Datum: the tilt axis of a lifting clamp, which lies along x. This part hangs the clamp from that axis and takes the tilting force.

- Above: two pillow blocks, feet 33.3 mm below the axis, M10 screws at (±46, ±47.5).
- Below: a larger plate, joined by posts under those screws and by four more posts with M8 screws at (±61, −73) and (±61, 116).
- On top, two lever plates stand on it from y = 68 to 125. A cylinder pushes their pin, 159 mm above this part, with 1,870 N. With the clamp turned by 90 degrees, that push runs along y.
- Hanging load: 100 kg and the clamp's own 29 kg.
- Two jaw cylinders start at x = ±101, at the same height.
- Coolant mist; 60 a year.

The levers govern. With the clamp turned, they load the plate with a couple of 1,870 × 0.159 = 297 N m, between the post rows at y = 47.5 and 116. About half of it bends the plate on each side: 149,000 / 1,534 mm³ = 97 MPa if the whole 146 mm width shares it. The load is less even than that near the levers' welds, so I choose S355, 7.94 mm thick.

That is also why the outline is lopsided, from y = −85 to 128: the far posts have to reach out to the levers' feet. In x, 146 mm covers the outer posts and leaves 28 mm to each jaw cylinder.

Everything is flat, so it is laser-cut. Four 11 mm holes pass the pillow blocks' screws through to the posts, and four 9 mm holes take the outer posts' screws.

CAD program (CadQuery, mm):

```python
"""Top plate. Its underside is z = 0, which lies 41.24 below the tilt axis."""

import cadquery as cq

T8 = 7.94
CLEAR = {4: 4.5, 5: 5.5, 6: 6.6, 8: 9, 10: 11, 12: 13.5, 14: 15.5, 16: 18}
PILLOW_X = 46
PILLOW_BOLTS = 95
TOP_PLATE_W, TOP_PLATE_Y, CORNER_POSTS = 146, (-85, 128), [(x, y) for x in (-61, 61) for y in (-73, 116)]


def grid(dx, dy, x=0, y=0):
    return [(x + i * dx / 2, y + j * dy / 2) for i in (-1, 1) for j in (-1, 1)]


PILLOW_HOLES = grid(2 * PILLOW_X, PILLOW_BOLTS)


def make_top_plate():
    plate = (
        cq.Workplane("XY")
        .center(0, sum(TOP_PLATE_Y) / 2)
        .rect(TOP_PLATE_W, TOP_PLATE_Y[1] - TOP_PLATE_Y[0])
        .extrude(T8)
        .edges("|Z")
        .fillet(6)
    )
    return (
        plate.cut(cq.Workplane("XY").pushPoints(PILLOW_HOLES).circle(CLEAR[10] / 2).extrude(T8))
        .cut(cq.Workplane("XY").pushPoints(CORNER_POSTS).circle(CLEAR[8] / 2).extrude(T8))
    )


result = make_top_plate()
```
